The hoist of our lift arm hangs from the tail of a steel boom, and this part joins the two. Datum: the boom's rear end, on its centreline.

- Above: the boom's tail, a box section 76.2 mm wide with 6.35 mm walls, cut open underneath. The cut runs 136 mm forward and ends in an 8.5 mm corner radius.
- Below: the top edges of two upright hoist plates, 20 mm thick, centred 57 mm either side. They reach 4 mm behind the datum. Each has M10 threads 11, 51 and 91 mm ahead of it.

The hoist weighs about 45 kg, centred about 150 mm behind the middle threads. Its chain pulls forward 40 mm below the joint, with 3.6 kN at rated load and 7.7 kN at stall. The two hoist plates must end up in line. Indoor use; 60 a year.

Because the boom is welded steel, I make this a flat S355 plate, laser cut and welded to the tail. Welding pulls it out of flat, so its underside is faced afterwards; otherwise the screws would drag the two hoist plates out of line.

It is 144 mm wide, 5 mm beyond the outer faces of the hoist plates. It starts 127.5 mm ahead of the datum, where the boom's corner radius ends, and stops 4 mm behind it, level with the hoist plates. Six 11 mm holes take the M10 screws.

Thickness is 11 mm after facing, so the blank is cut from 12 mm plate. At rated load the chain and the hoist's weight make about 0.21 kN m, which together with the hanging weight puts 1.4 kN on each screw of the outer row. That bends a 40 mm strip over the 19 mm out to the boom's wall: 1,400 x 19 / (40 x 11² / 6) = 33 MPa. Stall brings it to under 60 MPa.

The part in build123d (millimetres):

```python
"""Hanger plate. The boom's rear end is at x = 244, and x runs to the rear; z = 0 is the faced underside."""

from build123d import *

X_BACK = 108
X_BOOM_END = 244
HANGER, HANGER_HALF = 11, 72  # its underside is faced after welding
HANGER_BOLTS, Y_HANGER_BOLT = (153, 193, 233), 57
CUTTER_CORNER = 8.5  # the corner radius of the boom's cut; the plate starts behind it
SIDES = (-1, 1)


def outline(*corners):
    """A polygon, drawn anticlockwise; a corner's third number is its radius."""
    with BuildSketch() as shape:
        Polygon(*[corner[:2] for corner in corners], align=None)
        for x, y, *radius in corners:
            if radius:
                fillet(shape.vertices().sort_by_distance((x, y, 0))[0], radius[0])
    return shape.sketch


def cut_round(points, diameter):
    with Locations(*points):
        Circle(diameter / 2, mode=Mode.SUBTRACT)


front = X_BACK + CUTTER_CORNER
with BuildPart() as plate:
    with BuildSketch():
        add(outline((front, -HANGER_HALF, 3), (X_BOOM_END + 4, -HANGER_HALF, 3), (X_BOOM_END + 4, HANGER_HALF, 3), (front, HANGER_HALF, 3)))
        cut_round([(x, side * Y_HANGER_BOLT) for x in HANGER_BOLTS for side in SIDES], 11)
    extrude(amount=HANGER)

result = plate.part
```
